A folding kettle handle arches over the lid. Design the piece of which two, set face to face, make the whole arch; that is 3,000 a year.

Datum: the pivot axis, and the middle of the kettle. At each foot a flat end piece, 2.5 mm thick and centred 68.05 mm from the middle, reaches 8 mm up into the arch, starting 12.5 mm above the axis. Its inserted part is 11.7 mm wide.

The knob's top is 32.5 mm above the axis, and a hand in a cloth needs 40 mm over it. The arch folds 104 degrees to either side past a lid of 58.5 mm radius, and may reach 110 mm from the axis. The user lifts at the crown, with up to 120 N. Friction in the pivots holds only 70 Nmm, so the folded arch must be light. The shop has a press but can't taper tube.

A solid copper arch would weigh about 290 g and pull with some 200 Nmm, nearly three times what the pivots hold. So the arch is hollow, with a 0.8 mm copper wall, and two shells weigh 68 g.

Tapered tube is out, so each shell is pressed from a laser-cut blank. The arch is parted in its own plane and is the same left and right, so one tool makes both halves. They meet with a 0.15 mm gap for a TIG weld.

The crown is 16 mm wide and 15 mm thick, to fill the hand, and its underside is 81 mm above the pivots. At 120 N it sees at most 60 × 68 = 4,080 Nmm on 131 mm³, or 31 MPa.

The legs flatten to a straight socket, 15 by 4.3 mm outside. That leaves 0.1 mm of brazing gap on each face of the end piece.

The model, in FreeCAD:

```python
"""Handle shell."""

import FreeCAD as App
import Part
from FreeCAD import Vector

SHEET = 0.8  # spout, flap, handle and lid
PLATE = 2.5  # lugs, handle ends and hinge ear
SEAM_GAP = 0.15  # between pressed halves, filled by the weld
BRAZE_GAP = 0.1
LUG_X = 70
WASHER_GAP = 0.7  # between lug and handle end, for a spring washer that presses with 20 N
END_W, TANG_L = 15, 8
LEG_X, LEG_Z, LEG_T = LUG_X - WASHER_GAP - PLATE / 2, 12.5, PLATE + 2 * (BRAZE_GAP + SHEET)
ARCH = [  # crown to the top of one socket: x, height above the pivots, thickness, width
    (0, 88.5, 15, 16),
    (17, 87.5, 14.5, 15.5),
    (33, 84.5, 13.5, 15),
    (47, 79.5, 12.5, 14),
    (58, 72.5, 11.5, 13.5),
    (65.5, 62.5, 10.5, 13),
    (69, 50, 9.5, 13),
    (69, 38, 8.5, 13.5),
    (LEG_X, 28, 6, 14.5),
    (LEG_X, LEG_Z + TANG_L, LEG_T, END_W),
]


def headings(rows):
    """The way that a line through rows of (x, z) takes at each of them."""
    chords = [Vector(b[0] - a[0], 0, b[1] - a[1]).normalize() for a, b in zip(rows, rows[1:])]
    return [(a + b).normalize() for a, b in zip([chords[0], *chords], [*chords, chords[-1]])]


wall = SHEET
gap = SEAM_GAP / 2

rows = [(-x, *rest) for x, *rest in ARCH[:0:-1]] + ARCH
sections = []
for (x, z, thickness, width), way in zip(rows, headings(rows)):
    centre = (width - thickness) / 2  # of the slot's round end
    outer = thickness / 2
    inner = thickness / 2 - wall

    def at(u, v):
        """The point u from the middle plane and v towards the inside of the arch."""
        return Vector(x + v * way.z, -u, z - v * way.x)

    sections.append(
        Part.Wire(
            [
                Part.LineSegment(at(0, -outer), at(centre, -outer)).toShape(),
                Part.Arc(at(centre, -outer), at(centre + outer, 0), at(centre, outer)).toShape(),
                Part.LineSegment(at(centre, outer), at(0, outer)).toShape(),
                Part.LineSegment(at(0, outer), at(0, inner)).toShape(),
                Part.LineSegment(at(0, inner), at(centre, inner)).toShape(),
                Part.Arc(at(centre, inner), at(centre + inner, 0), at(centre, -inner)).toShape(),
                Part.LineSegment(at(centre, -inner), at(0, -inner)).toShape(),
                Part.LineSegment(at(0, -inner), at(0, -outer)).toShape(),
            ]
        )
    )

form = Part.makeLoft(sections, True, False, False, 8)
ends = [face for face in form.Faces if face.CenterOfMass.z < LEG_Z + TANG_L + 0.01]
form = form.fuse([end.extrude(Vector(0, 0, -TANG_L)) for end in ends])

# trim the half back from the middle plane to its side of the seam
result = form.cut(Part.makeBox(200, 10, 120, Vector(-100, -gap, 0)))
Part.show(result)
```
